The front, top and back of a small control cabinet, 400 a year, for a dusty workshop.

Datum: x rearward from the upper front face, y from the middle, z from the underside.

- Two side frames, 214 apart inside, give the outline: 440 deep, 350 high, top corners R18. Below z 115 the front stands 8 forward, and it slopes back to x 0 at z 140.
- A floor pan meets the front and back at z 22.
- Two 22 mm push buttons in the front, at y ±57, z 196.
- A 120 mm fan inside the back at z 253, screws on a 105 square. It blows outward. A finger guard, 124 square, covers it from outside, on the same screws.
- A socket plate, 170 x 140, lies on the back at z 96, with M4 screws at y ±78, z 33 and 159. What stands behind it needs 138 x 112 clear.
- Air enters low at the front, through openings no wider than 4 mm.
- Mains voltage inside.

One strip, bent to the outline of the frames and set between them, closes three sides without a seam at the top. It is 2 mm DC01 steel, laser-cut flat with every opening. The front step is bent on the brake and the top corners are rolled to 16 inside. The hood is then welded to floor and frames, and powder coated.

The fan blows through a 116 mm hole, and the buttons sit in holes of 22.3. The socket window is 146 x 116, so the plate laps its edge by 12 all round. A 2 mm sheet is too thin for a good M4 thread, so holes of 5.4 take clinch nuts.

Air comes in through 200 holes of 3 mm on an 8 mm grid, about 14 cm² in all. They lie between z 26 and 110, on the flat below the step. Diagonal webs are left unpierced in the grid.

Through bare holes the fan would draw the workshop's dust over parts at mains voltage. A washable filter mat with a magnetic rim, 200 x 92, therefore covers the grid from outside. It laps the holes by 4.5 above and below, so its rim is 4 wide there, and 10 at the ends. The fan draws through the vents in the side panels too: their designer is asked for four mats of the same kind, 88 x 88, one over each group of holes. Mats slow the air, so the temperature inside is still to be measured at full load with them on.

CAD program (build123d, mm):

```python
"""Cabinet hood."""

import math
from collections import namedtuple
from build123d import *

REAR = (1, 0, 0)
FRONT = (-1, 0, 0)
BOTH = (-1, 1)
LOW = (Align.CENTER, Align.CENTER, Align.MIN)
PITCH = {2: 0.4, 3: 0.5, 4: 0.7, 5: 0.8, 6: 1, 8: 1.25}
CLEARANCE = {3: 3.4, 4: 4.5, 5: 5.5, 6: 6.6, 8: 9}
COUNTERBORE = {4: 8, 5: 10, 6: 11}
SUNK_HEAD = 2.24  # times the thread
DRILL_POINT = 140
REAM_STOCK = 0.15
LEAD_IN = 0.5  # chamfer at the mouth of every seat
Holes = namedtuple("Holes", "kind points out d depth sink through", defaults=(0, False))


def plain(points, out, d, depth):
    return Holes("plain", points, out, d, depth, through=True)


def clear(points, out, m, depth):
    return plain(points, out, CLEARANCE[m], depth)


def pilot_hole(holes):
    """Diameter and full depth of the drilling under a tapped or reamed hole."""
    if holes.kind == "tapped":
        return round(holes.d - PITCH[holes.d] + 0.01, 1), holes.depth + 3 * PITCH[holes.d]
    return round(holes.d - REAM_STOCK, 1), holes.depth + 1


def point_length(d):
    return d / 2 / math.tan(math.radians(DRILL_POINT / 2))


def square(pitch):
    return [(a * pitch / 2, b * pitch / 2) for a in BOTH for b in BOTH]


def row(count, pitch):
    return [(k - (count - 1) / 2) * pitch for k in range(count)]


Bent = namedtuple("Bent", "plane points radii t width corner", defaults=(0,))
CAB_D, CAB_W, CAB_H, CAB_R, CAB_T, CAB_FRAME_T = 440, 220, 350, 18, 2, 3
CAB_CHIN, CAB_CHIN_Z, CAB_BROW_Z, CAB_SEAM_Z = 8, 115, 140, 22
CAB_BAND = CAB_W - 2 * CAB_FRAME_T
HOOD = Bent(Plane.XZ, [(CAB_T / 2 - CAB_CHIN, CAB_SEAM_Z), (CAB_T / 2 - CAB_CHIN, CAB_CHIN_Z), (CAB_T / 2, CAB_BROW_Z), (CAB_T / 2, CAB_H - CAB_T / 2),
                       (CAB_D - CAB_T / 2, CAB_H - CAB_T / 2), (CAB_D - CAB_T / 2, CAB_SEAM_Z)], [CAB_T, CAB_T, CAB_R - CAB_T, CAB_R - CAB_T], CAB_T, CAB_BAND)
CLINCH_SHANK = 5.4
BUTTON_Y, BUTTON_Z, BUTTON_D = 57, 196, 22
HOOD_BUTTONS = plain([(0, s * BUTTON_Y, BUTTON_Z) for s in BOTH], FRONT, BUTTON_D + 0.3, CAB_T)  # IEC 60947-5-1, 22 mm
VENT_Z, VENT_PITCH, VENT_COLUMNS, VENT_ROWS, VENT_CROSS = 68, 8, 23, 11, 6  # unpierced webs cross so many pitches either side of the middle, and a third joins them
HOOD_VENTS = plain([(-CAB_CHIN, i * VENT_PITCH, VENT_Z + k * VENT_PITCH) for i in row(VENT_COLUMNS, 1) for k in row(VENT_ROWS, 1)
                    if abs(abs(i) - VENT_CROSS) != abs(k) and (k or abs(i) > VENT_CROSS)], FRONT, 3, CAB_T)  # under a magnetic filter mat, 200 x 92
FAN_PITCH = 105
FAN_BORE = 116
FAN_Z = 253
HOOD_FAN = plain([(CAB_D, 0, FAN_Z)], REAR, FAN_BORE, CAB_T)
HOOD_FAN_HOLES = clear([(CAB_D, a, FAN_Z + b) for a, b in square(FAN_PITCH)], REAR, 4, CAB_T)
SOCKETS_W, SOCKETS_H, SOCKETS_Z, SOCKETS_LAP, SOCKETS_SCREW = 170, 140, 96, 12, 7
SOCKETS_SPOTS = [(a * (SOCKETS_W / 2 - SOCKETS_SCREW), b * (SOCKETS_H / 2 - SOCKETS_SCREW)) for a in BOTH for b in BOTH]
HOOD_WINDOW = (SOCKETS_W - 2 * SOCKETS_LAP, SOCKETS_H - 2 * SOCKETS_LAP, 6)
HOOD_CLINCH_HOLES = plain([(CAB_D, y, SOCKETS_Z + z) for y, z in SOCKETS_SPOTS], REAR, CLINCH_SHANK, CAB_T)


def facing(point, out, across=None):
    return Location(Plane(point, x_dir=across, z_dir=out) if across else Plane(point, z_dir=out))


def sunk(point, out, depth):
    return Vector(point) - Vector(out) * depth


def drill(*patterns):
    """Cuts patterns of holes in the part that is being built."""
    for h in patterns:
        mouths = [facing(p, h.out) for p in h.points]
        if h.kind == "counterbored":
            with Locations(*mouths):
                CounterBoreHole(CLEARANCE[h.d] / 2, COUNTERBORE[h.d] / 2, h.sink, h.depth)
        elif h.kind == "countersunk":
            with Locations(*mouths):
                CounterSinkHole(CLEARANCE[h.d] / 2, SUNK_HEAD * h.d / 2, h.depth, 90)
        elif h.kind == "bored":
            with Locations(*mouths):
                Hole(h.d / 2, h.depth)
            for end in [mouths] + [[facing(sunk(p, h.out, h.depth), -Vector(h.out)) for p in h.points]] * h.through:
                with Locations(*end):
                    Cone(h.d / 2 - LEAD_IN, h.d / 2 + LEAD_IN, 2 * LEAD_IN, align=(Align.CENTER, Align.CENTER, Align.MAX), mode=Mode.SUBTRACT)
        else:
            with Locations(*mouths):
                Hole(h.d / 2, h.depth)
            if not h.through:
                d, depth = pilot_hole(h)
                with Locations(*mouths):
                    Hole(d / 2, depth)
                with Locations(*[facing(sunk(p, h.out, depth), -Vector(h.out)) for p in h.points]):
                    Cone(d / 2, 0, point_length(d), align=LOW, mode=Mode.SUBTRACT)


def fold(sheet):
    """Adds a bent sheet to the part that is being built."""
    with BuildSketch() as section:
        with BuildLine():
            FilletPolyline(*sheet.points, radius=[r + sheet.t / 2 for r in sheet.radii])
        trace(line_width=sheet.t)
    extrude(sheet.plane * section.sketch, amount=sheet.width / 2, dir=sheet.plane.z_dir, both=True)


with BuildPart() as hood:
    fold(HOOD)
    with BuildSketch(Plane.YZ.offset(CAB_D)):
        with Locations((0, SOCKETS_Z)):
            RectangleRounded(*HOOD_WINDOW)
    extrude(amount=-CAB_T, mode=Mode.SUBTRACT)
    drill(HOOD_BUTTONS, HOOD_FAN, HOOD_FAN_HOLES, HOOD_CLINCH_HOLES, HOOD_VENTS)

result = hood.part
```
